Two of these sit on one long pinion and share the load like a single wide wheel, parted in the middle. That makes 20 a year. Datum: the pinion's middle, on its axis.

Each gear is driven by a 12-tooth pinion, module 0.5, 20°, profile shift +0.3, on an axis 13.5 mm away; its full teeth run from 2 to 5.7 mm. Each is carried by twelve brass splines, 6.4 mm over the tips, from a shoulder at 3.5 mm to the end at 6 mm.

Gears that turn between the two reach 2 mm from the datum plane, and can float 0.3 mm towards them. Outside, a turning collar starts at 6.5 mm. A hub 4.7 mm across turns on another axis, 13.5 mm away.

The ratio is 3.5:1. Blocked, the pair carries 0.26 N m, and neither gear may take it alone. Greased, indoors.

3.5 × 12 gives 42 teeth, with a profile shift of −0.3 to suit the pinion. The tip radius is then 10.85 mm, 0.3 mm clear of the neighbouring hub.

The pair sees 0.26 / 0.0105 = 25 N. Shared over two 2.5 mm faces, that's about 28 MPa at the roots, which acetal bears. One gear alone would see twice that, so the teeth of the two must line up. I drill a 2 mm timing hole at 6 mm radius, in line with a groove and a tooth. The gears are hobbed in pairs on bore and hole, and a pin through both holes keeps them in step while they're pressed on.

The gear lies from 3 to 5.5 mm, with 1 mm of air to the gears inside and to the collar outside. A shallow recess, 17 mm across and 0.5 mm deep, lets its web reach the shoulder at 3.5 mm. The bore's twelve broached grooves are 0.04 mm tight on the splines.

CAD program (build123d, mm):

```python
"""Twin gear.

z = 0 is the recessed inner face, 3 mm from the pinion's middle, and +z points outward.
"""

import functools
import math
from build123d import *

UP = Align.CENTER, Align.CENTER, Align.MIN


def polar(radius, angle, centre=(0, 0)):
    return centre[0] + radius * math.cos(math.radians(angle)), centre[1] + radius * math.sin(math.radians(angle))


MODULE = 0.5
PRESSURE_ANGLE = 20
BACKLASH = 0.05  # taken off each gear's teeth
PINION_TEETH, WHEEL_TEETH = 12, 42
SHIFT = 0.3  # profile shift, plus on the pinions and minus on their wheels
TWIN_FACE = 2.5
TWIN_RECESS_D, TWIN_RECESS = 17, 0.5
TIMING_HOLE_D, TIMING_HOLE_R = 2, 6  # a pin of the press passes through both twin gears, and keeps their teeth in step
SEAT_D, SPLINE_BORE, SPLINE_GRIP = 6.4, 5.5, 0.04  # a pinion's teeth, turned down, key the acetal wheel; the full teeth are its shoulder


def gear_tip_r(teeth, shift=0, helix=0):
    return MODULE * (teeth / 2 / math.cos(math.radians(helix)) + 1 + shift)


def half_tooth(r, teeth, shift=0, helix=0):
    """Half the angle that an involute tooth spans at radius r."""
    slant = math.cos(math.radians(helix))
    alpha = math.atan(math.tan(math.radians(PRESSURE_ANGLE)) / slant)
    pitch_r = MODULE * teeth / 2 / slant
    at = math.acos(min(pitch_r * math.cos(alpha) / r, 1))
    thick = (math.pi / 2 + 2 * shift * math.tan(math.radians(PRESSURE_ANGLE))) / teeth - BACKLASH / 2 / pitch_r
    return math.degrees(thick + math.tan(alpha) - alpha - math.tan(at) + at)


def gear_outline(teeth, shift=0, helix=0):
    """Involute teeth; the first stands on +x."""
    slant = math.cos(math.radians(helix))
    base_r = MODULE * teeth / 2 / math.hypot(slant, math.tan(math.radians(PRESSURE_ANGLE)))
    tip_r = gear_tip_r(teeth, shift, helix)
    root_r = tip_r - 2.25 * MODULE
    start_r = max(base_r, root_r)
    half = functools.partial(half_tooth, teeth=teeth, shift=shift, helix=helix)
    radii = start_r, (start_r + tip_r) / 2, tip_r
    edges = []
    for k in range(teeth):
        a = 360 * k / teeth
        for side in (-1, 1):
            edges.append(Edge.make_three_point_arc(*(polar(r, a + side * half(r)) for r in radii)))
            if start_r > root_r:
                edges.append(Edge.make_line(polar(root_r, a + side * half(start_r)), polar(start_r, a + side * half(start_r))))
        edges.append(Edge.make_three_point_arc(*(polar(tip_r, a + side * half(tip_r)) for side in (-1, 0, 1))))
        edges.append(Edge.make_three_point_arc(*(polar(root_r, a + b) for b in (half(start_r), 180 / teeth, 360 / teeth - half(start_r)))))
    face = Face(Wire(edges))
    return face if face.normal_at().Z > 0 else -face


def spline_corners():
    """The broach: a groove for each tooth of a pinion's seat, tight on its flanks and tip; the first lies on +x."""
    inner, outer = SPLINE_BORE / 2, (SEAT_D - SPLINE_GRIP) / 2
    flank = [(r, half_tooth(r, PINION_TEETH, SHIFT) - math.degrees(SPLINE_GRIP / 2 / r)) for r in (inner, (inner + outer) / 2, outer)]
    return [polar(r, 360 * k / PINION_TEETH + side * half) for k in range(PINION_TEETH) for side in (-1, 1) for r, half in flank[::-side]]


def spline_bore():
    with BuildSketch() as bore:
        Polygon(*spline_corners(), align=None)
        Circle(SPLINE_BORE / 2)
    return bore.sketch


with BuildPart() as gear:
    extrude(gear_outline(WHEEL_TEETH, -SHIFT), TWIN_FACE)
    Cylinder(TWIN_RECESS_D / 2, TWIN_RECESS, align=UP, mode=Mode.SUBTRACT)
    extrude(spline_bore(), TWIN_FACE, mode=Mode.SUBTRACT)
    with Locations((TIMING_HOLE_R, 0)):
        Hole(TIMING_HOLE_D / 2)

result = gear.part
```
